- Locks an air cap onto a dispensing barrel by hand, with a quarter turn.
- Datum: barrel axis; z = 0 at the underside of the barrel's ears.
- Barrel: 25.4 mm outside, with an oblong flange 44 x 28 mm and 2 mm thick at its top end.
- The cap is 50 mm across and lies above the collar. It takes two M3 screws from below, opposite each other at 21.8 mm radius.
- Air at 6 bar in the 22.4 mm bore lifts the cap with 236 N.
- A flat plate stands 31 mm from the axis.
- Adhesive gets on it; it is handled at every refill.
- 150 a year.

The ears must drop through, turn and be caught. The collar therefore has a 44.5 x 28.5 mm oblong opening, and above it a recess in which the flange can turn through 90°. Two lands left in the recess stop the turn, and the M3 screws pass through them.

The recess is 2.2 mm deep, which gives the 2 mm ears 0.2 mm of play under the cap.

After the turn, each ear overlaps the rim by almost 8 mm and takes 118 N. That load reaches the nearest screw, 16 mm to the side, through a rim 6 mm thick and about 10 mm wide. The stress is 118 × 16 / (10 × 6² / 6) = 31 MPa, so wear matters more than strength.

It matches the cap's 50 mm diameter and clears the plate by 6 mm. I mill it from 6061 in two set-ups.

The part in CadQuery (millimetres):

```python
"""Syringe collar. The cap's bayonet ring: the barrel's ears pass its oblong opening, and a quarter turn shuts them in its recess. The origin is under the ears."""

import math
import cadquery as cq


def polar(r, angle):
    return r * math.cos(math.radians(angle)), r * math.sin(math.radians(angle))


CLEAR = {3: 3.4, 4: 4.5, 5: 5.5, 6: 6.6, 8: 9, 10: 11}
EARS = (44, 28)
EAR_T = 2
EAR_PLAY = 0.5
CAP_D = 50
COLLAR_T = 6
COLLAR_SCREWS = [polar(21.8, a) for a in (135, 315)]

CAP_SEAT = EAR_T + 0.2

long, wide = (v + 2 * EAR_PLAY for v in EARS)

# where the ears' round ends cross, between their open and shut positions
reach = (long - wide) / 2
corner = reach / 2 + math.sqrt(wide**2 / 8 - reach**2 / 4)

recess = (  # the lands that are left stop the turn
    cq.Workplane("XY")
    .moveTo(0, long / 2)
    .radiusArc((long / 2, 0), long / 2)
    .radiusArc((corner, -corner), wide / 2)
    .radiusArc((0, -long / 2), wide / 2)
    .radiusArc((-long / 2, 0), long / 2)
    .radiusArc((-corner, corner), wide / 2)
    .radiusArc((0, long / 2), wide / 2)
    .close()
    .extrude(CAP_SEAT)
)
opening = cq.Workplane("XY").slot2D(long - EAR_PLAY, wide - EAR_PLAY).extrude(-COLLAR_T)
screws = (
    cq.Workplane("XY", origin=(0, 0, -COLLAR_T))
    .pushPoints(COLLAR_SCREWS)
    .circle(CLEAR[3] / 2)
    .extrude(COLLAR_T + CAP_SEAT)
)

collar = (
    cq.Workplane("XY", origin=(0, 0, -COLLAR_T))
    .circle(CAP_D / 2)
    .extrude(COLLAR_T + CAP_SEAT)
    .cut(recess)
    .cut(opening)
    .cut(screws)
)

result = collar
```
